Underneath a robotic mower, a battery bay must be closed against splashes and carry the pack. Datum: the bay's centre on the chassis underside, z up, sizes in mm.

- Bay opening 62 (x) by 92 (y), corners radius 4, walls with 1 degree of draft.
- Pilot holes for four 3.9 screws at (±23, ±58), in flat faces at z 0.
- A foam gasket, 3 thick, covers the strip from 1 to 6 outside the opening; it should be squeezed to about 2.
- The pack weighs 0.45 kg, is 72 long in y, and is centred at y -6. Its flat foot, about 34 wide, sits at z 2; above it the sides slope out, to 53 wide at z 12 and 59 at z 19. Foam above presses it down.
- Its lead loops down to z 4 at y 37.
- Jolts of 5 g: 22 N.
- Nothing lower than z -10, screw heads included.
- A dealer opens it with a screwdriver. 20,000 a year.

A flat lid with screws only near its ends would bow between them under gasket and battery, and leak. So a wall 14 mm high and 2.3 mm thick at its root runs round inside the opening, 0.6 mm clear of the bay. It stiffens the 3 mm plate and guides it home.

The plate is 82 x 134 mm. Around each screw a 2 mm boss meets the chassis, so the screws pull tight on solid plastic and the gasket always ends at 2 mm, however hard they are driven.

Three ribs carry the pack's foot at z 2. Two taller ribs stand 0.3 mm from its ends and keep it from sliding; the lead has its loop between one of them and the wall. Everything rises from the plate with draft, so a plain two-part mould does it. ASA takes weather and splashes. With screw heads the hatch reaches about 8 mm below the chassis.

The model, in CadQuery:

```python
"""Battery hatch, drawn in the mower's axes, z up: the bay's centre on the chassis underside is at (-65, 0, 58)."""

import cadquery as cq

WALL = 3
CLEAR = 4.3
BOTTOM_Z = 58
BATTERY_BAY = [(-96, 46, 4), (-34, 46, 4)]
BATTERY_X = -65
BATTERY_Y = -6
BATTERY_Z = 60
BATTERY_L = 72
HATCH, HATCH_SCREWS = [(-106, 67, 10), (-24, 67, 10)], [(-88, 58), (-42, 58)]
HATCH_GAP = 2
HATCH_WALL = 14


def pairs(spots):
    """Each place on the right and on the left."""
    return [(x, side * y) for x, y in spots for side in (-1, 1)]


def outline(half, grow=0):
    """The whole rounded outline from its left half, moved outward by grow."""
    (x0, y, radius), (x1, _, _) = half
    return (
        cq.Sketch()
        .push([((x0 + x1) / 2, 0)])
        .rect(x1 - x0 + 2 * grow, 2 * (y + grow))
        .reset()
        .vertices()
        .fillet(radius + grow)
    )


def band(half, outer, inner, root, tip, draft=1):
    """A wall along an outline, between two offsets; it thins toward its tip."""
    plane = cq.Workplane("XY", origin=(0, 0, root))
    core = plane.placeSketch(outline(half, inner)).extrude(tip - root, taper=-draft)
    return plane.placeSketch(outline(half, outer)).extrude(tip - root, taper=draft).cut(core)


def make_hatch():
    """Closes the battery bay from below; the deep wall inside its gasket keeps it flat under the pack."""
    top = BOTTOM_Z - HATCH_GAP
    inside = cq.Workplane("XY", origin=(0, 0, top))

    plate = (
        cq.Workplane(cq.Plane(origin=(0, 0, top), xDir=(1, 0, 0), normal=(0, 0, -1)))
        .placeSketch(outline(HATCH))
        .extrude(WALL, taper=5)
    )
    bosses = inside.pushPoints(pairs(HATCH_SCREWS)).circle(9 / 2).extrude(HATCH_GAP, taper=0.5)
    ribs = (
        inside.pushPoints([(BATTERY_X, BATTERY_Y + y) for y in (-24, 0, 24)])
        .rect(58, 1.8)
        .extrude(BATTERY_Z - top, taper=1)
    )
    stops = (
        inside.pushPoints([(BATTERY_X, BATTERY_Y + side * (BATTERY_L / 2 + 1.4)) for side in (-1, 1)])
        .rect(50, 2.2)
        .extrude(BATTERY_Z + 6 - top, taper=1)
    )
    bores = (
        cq.Workplane("XY", origin=(0, 0, top - WALL))
        .pushPoints(pairs(HATCH_SCREWS))
        .circle(CLEAR / 2)
        .extrude(WALL + HATCH_GAP)
    )
    return (
        plate.union(bosses)
        .union(band(BATTERY_BAY, -0.6, -2.9, top, top + HATCH_WALL))
        .union(ribs)
        .union(stops)
        .cut(bores)
    )


result = make_hatch()
```
